The only key on a home robot is a lit push button, pressed by children's thumbs with up to 30 N. Depths count inward from the front face of the ring around it. That ring has an 11.4 mm bore, and its back face lies at 4.1 mm; it must keep the button from falling out. Behind, a switch with a 3.5 mm tip waits at 5.7 mm, travels 0.25 mm and pushes back with its own spring. The button needs 0.4 mm of free play toward the ring, so that the switch is never held down. Two red lamps beside the switch must shine through. The hole in the housing behind the ring is 19.2 mm wide. 20,000 a year.

Light has to pass and a thumb must not crack it, so the button is moulded in translucent polycarbonate.

The cap is 11 mm across, 0.2 mm clear of the ring all round, and its face lies 0.2 mm behind the ring's front, with a 1 mm rounded edge. A flange of 14 mm behind the ring retains it. The flange starts at 4.5 mm, which gives the 0.4 mm of play before it touches the ring's back at 4.1.

A central stem, 2.4 mm across at its end, reaches to 5.7 mm and just meets the switch. A solid one would be 2.6 mm thick where it meets the 1.6 mm face, and would leave a sink in the middle of it. So the stem is a cross of two round-ended ribs, each 0.8 mm thick at the root and 0.7 mm at the end. The cross has 2.74 mm² at its end and under 30 N carries 30 / 2.74 = 10.9 MPa, far below the 60 MPa or so at which polycarbonate yields. Between stem and rim the cap is hollow, so the lamps light a face only 1.6 mm thick. Stem and rim taper for release.

Polycarbonate starts to crack at sharp inside corners when it is pressed again and again. Those at the roots of stem and rim, and between the stem's ribs, therefore have a radius of 0.3 mm.

The model, in CadQuery:

```python
"""Power button."""

import cadquery as cq

BUTTON_D = 11

r = BUTTON_D / 2
button = (
    cq.Workplane("XZ")
    .polyline([(0, 0.2), (r - 0.05, 0.2), (r, 4.5), (r + 1.5, 4.5), (r + 1.5, 5.7), (r - 1.3, 5.7), (r - 1.4, 1.8), (0, 1.8)])
    .close()
    .revolve(360, (0, 0, 0), (0, 1, 0))
)
for turn in (0, 90):  # the stem is a cross of two ribs, 2.4 across and 0.7 thick at the end
    rib = cq.Workplane("XY", origin=(0, 0, 1.8)).slot2D(2.5, 0.8, turn).extrude(3.9, taper=0.73)
    button = button.union(rib)

roots = cq.selectors.BoxSelector((-r, -r, 1.7), (r, r, 1.9))
between_ribs = cq.selectors.BoxSelector((-0.5, -0.5, 3), (0.5, 0.5, 4))
button = button.edges(roots + between_ribs).fillet(0.3)  # polycarbonate cracks from sharp inside corners
button = button.faces("<Z").edges().fillet(1)

result = button
```
